Design the spindle of a vertical drilling quill. It holds the drill below, and is driven from above while it travels with the quill.

Heights are from the chuck's mouth, in mm.

- Tool: ER25 collet with M32 × 1.5 nut; the 12 drill's shank reaches 41 in. Drills are changed by hand with two spanners.
- Quill cap: bore 34.4, from 55 to 65.
- Bearings: two angular contact, 25 × 52 × 15, from 68 to 98, with an M25 × 1.5 lock nut above; one 20 × 42 × 12 from 436. The spindle enters the quill from below.
- Drive: a turning sleeve with a hexagonal hole, 14 across flats, from 471 to 511 with the quill at rest. The quill moves 5 up and 215 down.
- 860 rpm; 16 N·m, 36 at peak; thrust 2,000 N. Dry cutting.
- 12 a year.

The drive has to pass torque while the spindle slides 220 mm through it, so the upper end is a long hexagon. The sleeve grips 40 mm, and 40 + 220 = 260 mm is the least that keeps it fully engaged; I make it 281 mm. At 13.92 mm across flats it has 0.08 mm of play. Peak torque stresses it with 36,000 / (0.188 × 13.92³) = 71 MPa.

From the chuck upward every step is smaller, 34, 25, 23 and 20 mm, so the shaft passes up through its bearings. The 34 mm shoulder takes the thrust, and runs 0.2 mm clear of the cap as a gap seal.

The chuck's cone is cut into the spindle itself, which saves a joint and its runout. Behind it the bore goes 45 mm deep, enough for the shank. Two flats, 30 mm apart, take the second spanner between nut and cap.

I turn it from 42CrMo4 and nitride it. The hexagon needs a hard surface to slide, and nitriding distorts a shaft 735 mm long less than quenching. Then it is ground and balanced.

The part in FreeCAD (millimetres):

```python
"""Drill spindle. ER25 chuck below, a hexagon that slides in the drive sleeve above.

z is counted from the machine's floor; the chuck's mouth, from which the brief counts, lies at z = 1395.
"""

import math
import FreeCAD as App
import Part
from FreeCAD import Vector

C1 = 1
TIGHT = 0.01  # interference of a bearing's ring on its shaft or in its bore
RELIEF_R = 1  # in the corners of a thread's relief
BOTH = (-1, 1)


def ring(d, count, z, start=0, centre=(0, 0)):
    turns = [math.radians(start + 360 * k / count) for k in range(count)]
    return [Vector(centre[0] + d / 2 * math.cos(a), centre[1] + d / 2 * math.sin(a), z) for a in turns]


def hexagon(across_flats, z):
    corners = ring(across_flats / math.cos(math.pi / 6), 6, z)
    return Part.Face(Part.makePolygon(corners + corners[:1]))


def turned(*corners):
    """Revolves corners (diameter, z) about z."""
    points = [Vector(d / 2, 0, z) for d, z in corners]
    face = Part.Face(Part.makePolygon(points + points[:1]))
    return face.revolve(Vector(0, 0, 0), Vector(0, 0, 1), 360)


def relief_d(d, pitch):
    return d - 1.6 * pitch


def thread_relief(d, pitch, zs):
    inner, base, height = relief_d(d, pitch) / 2, Vector(0, 0, zs[0]), zs[1] - zs[0]
    groove = Part.makeCylinder((d + 1) / 2, height, base).cut(Part.makeCylinder(inner, height, base))
    corners = [e for e in groove.Edges if isinstance(e.Curve, Part.Circle) and abs(e.Curve.Radius - inner) < 1e-4]
    return groove.makeFillet(RELIEF_R, corners)


QUILL_Z = 1460
QUILL_TOP = 1845
NOSE_BEARING = (25, 52, 15)
TAIL_BEARING = (20, 42, 12)
NOSE_SEAT, TAIL_SEAT = (QUILL_Z + 3, QUILL_Z + 3 + 2 * NOSE_BEARING[2]), QUILL_TOP - 14
NOSE_THREAD, NOSE_RELIEF, NOSE_THREAD_END = (25, 1.5), (NOSE_SEAT[1] - 5, NOSE_SEAT[1] - 1), NOSE_SEAT[1] + 16
CHUCK_Z = 1395
SPANNER_AF, SPANNER_Z = 30, (CHUCK_Z + 27, CHUCK_Z + 45)  # flats that hold the spindle while its nut is tightened
CHUCK_THREAD, CHUCK_RELIEF = (32, 1.5), (CHUCK_Z + 15, CHUCK_Z + 19)
CHUCK_CONE, CHUCK_FLOOR = ((25, CHUCK_Z), (16, CHUCK_Z + 32)), CHUCK_Z + 45
SPLINE_AF = 14
SPLINE_PLAY = 0.08
SPLINE_Z = (QUILL_TOP + 4, 2130)

nose, tail, shoulder, (mouth, throat) = NOSE_BEARING[0], TAIL_BEARING[0] + TIGHT, NOSE_SEAT[0], CHUCK_CONE
chuck = [(0, CHUCK_FLOOR), (throat[0], CHUCK_FLOOR), throat, mouth,
         (32 - 2 * C1, CHUCK_Z), (32, CHUCK_Z + C1), (32, CHUCK_RELIEF[1]), (34, CHUCK_RELIEF[1]),
         (34, shoulder - C1), (34 - 2 * C1, shoulder)]
shaft = [(nose + TIGHT, shoulder), (nose + TIGHT, NOSE_RELIEF[0]), (nose, NOSE_RELIEF[0]), (nose, NOSE_THREAD_END - 1), (nose - 2, NOSE_THREAD_END),
         (nose - 2, TAIL_SEAT), (tail, TAIL_SEAT), (tail, SPLINE_Z[0] - C1), (tail - 2 * C1, SPLINE_Z[0]), (0, SPLINE_Z[0])]

spindle = turned(*chuck, *shaft)
spindle = spindle.cut(thread_relief(*CHUCK_THREAD, CHUCK_RELIEF))
spindle = spindle.cut(thread_relief(*NOSE_THREAD, NOSE_RELIEF))
spline = hexagon(SPLINE_AF - SPLINE_PLAY, SPLINE_Z[0]).extrude(Vector(0, 0, SPLINE_Z[1] - SPLINE_Z[0]))
spindle = spindle.fuse(spline)
for s in BOTH:
    y = min(s * SPANNER_AF / 2, s * SPANNER_AF)
    spindle = spindle.cut(Part.makeBox(40, SPANNER_AF / 2, SPANNER_Z[1] - SPANNER_Z[0], Vector(-20, y, SPANNER_Z[0])))

result = spindle.removeSplitter()
Part.show(result)
```
